A robot turns a little more than a full circle on its base. A lug on the turning part tips this piece from one side to the other, and is stopped by it at each end. 400 a year.

Measured from the pivot pin's axis:
- The pin is 25 mm in diameter, across a slot 32.6 mm wide.
- The lug's upright flank spans 92 to 120 mm above the pin. At each end of travel it must be met 54 mm beyond the pin.
- On each side a flat buffer, 50 mm across, leans 31.4° from upright. Its face lies 26 mm from a parallel line through the pin, centred 66 mm along it.
- Behind each buffer an iron face starts 102 mm out and 50 mm up, and rises outward at 30°. It takes the load once the buffer gives.
- As the piece tips over, the underside of the turning part is about 188 mm above the pin.
- The lug pushes with 59 kN at worst.
- Oil mist and dust.

The piece works as a tipping lever with a round head, so an upright flank meets it squarely at any lean from 34° to 50°. Nearer upright, the flank's top edge merely tips it over. The head has a 36 mm radius and sits 144 mm from the pin. At 38.6° of lean its middle is 90 mm out, which puts the contact at 54 mm. The crown is cut off 14 mm above the head's middle, so it reaches 161 mm from the pin and passes 27 mm below the turning part.

The flanks run from a 26 mm hub radius toward 8 mm at the head. That taper of 7.2° a side lays them flat on the buffers.

On the iron face the lean is 48.6°, and the 59 kN becomes a pull of about 52 kN along the lever. The waist under the head is 25.5 × 32 mm, so it carries 64 MPa. Beside the bore, 27 × 32 mm carries 60 MPa. Until the head reaches the iron, the buffer holds the lever and the lug bends it. If the buffer held the full 59 kN, 39 kN would act across the lever, 51 mm beyond the buffer's edge. In the 29 × 32 mm section there, bending and pull would reach about 490 MPa. Tempered 42CrMo4 of this thickness yields at about 650 MPa, so it takes this too, and it resists denting by the lug.

The outline is flame-cut from 35 mm plate, and only the 25 mm bore needs a fit. Both faces are milled to bring it to 32 mm, since rolled plate can be over a millimetre too thick. That leaves 0.3 mm of room on each side of the slot.

The part in CadQuery (millimetres):

```python
"""Pawl. The pin's axis is z, through the origin. The lever lies along +x, which points up when it stands upright."""

import math
import cadquery as cq

LEAD = 0.5  # lead-in chamfer


def polar(radius, angle):
    return radius * math.cos(math.radians(angle)), radius * math.sin(math.radians(angle))


PAWL_THICK = 32
PAWL_PIN_D = 25
PAWL_HUB, PAWL_TIP, PAWL_HEAD, PAWL_CROWN, PAWL_LENGTH = 26, 8, 36, 14, 144  # its flanks run toward a circle of PAWL_TIP; the head is cut off PAWL_CROWN above its middle

flank = 90 - math.degrees(math.asin((PAWL_HUB - PAWL_TIP) / PAWL_LENGTH))
hub_x, hub_y = polar(PAWL_HUB, flank)
tip_x, tip_y = polar(PAWL_TIP, flank)

lever = (
    cq.Workplane("XY")
    .moveTo(hub_x, hub_y)
    .threePointArc((-PAWL_HUB, 0), (hub_x, -hub_y))
    .lineTo(PAWL_LENGTH + tip_x, -tip_y)
    .lineTo(PAWL_LENGTH + tip_x, tip_y)
    .close()
    .extrude(PAWL_THICK / 2, both=True)
)
head = cq.Workplane("XY").center(PAWL_LENGTH, 0).circle(PAWL_HEAD).extrude(PAWL_THICK / 2, both=True)
crown = (
    cq.Workplane("XY")
    .box(PAWL_LENGTH, 2 * PAWL_HEAD, PAWL_THICK, centered=(False, True, True))
    .translate((PAWL_LENGTH + PAWL_CROWN, 0, 0))
)

pawl = (
    lever.union(head)
    .cut(crown)
    .edges("|Z")
    .filter(lambda e: e.Center().x > PAWL_LENGTH / 2)
    .fillet(5)
)

# Pin bore
pawl = (
    pawl.faces(">Z")
    .workplane(origin=(0, 0, 0))
    .cskHole(PAWL_PIN_D, PAWL_PIN_D + 2 * LEAD, 90)
)

result = pawl
```
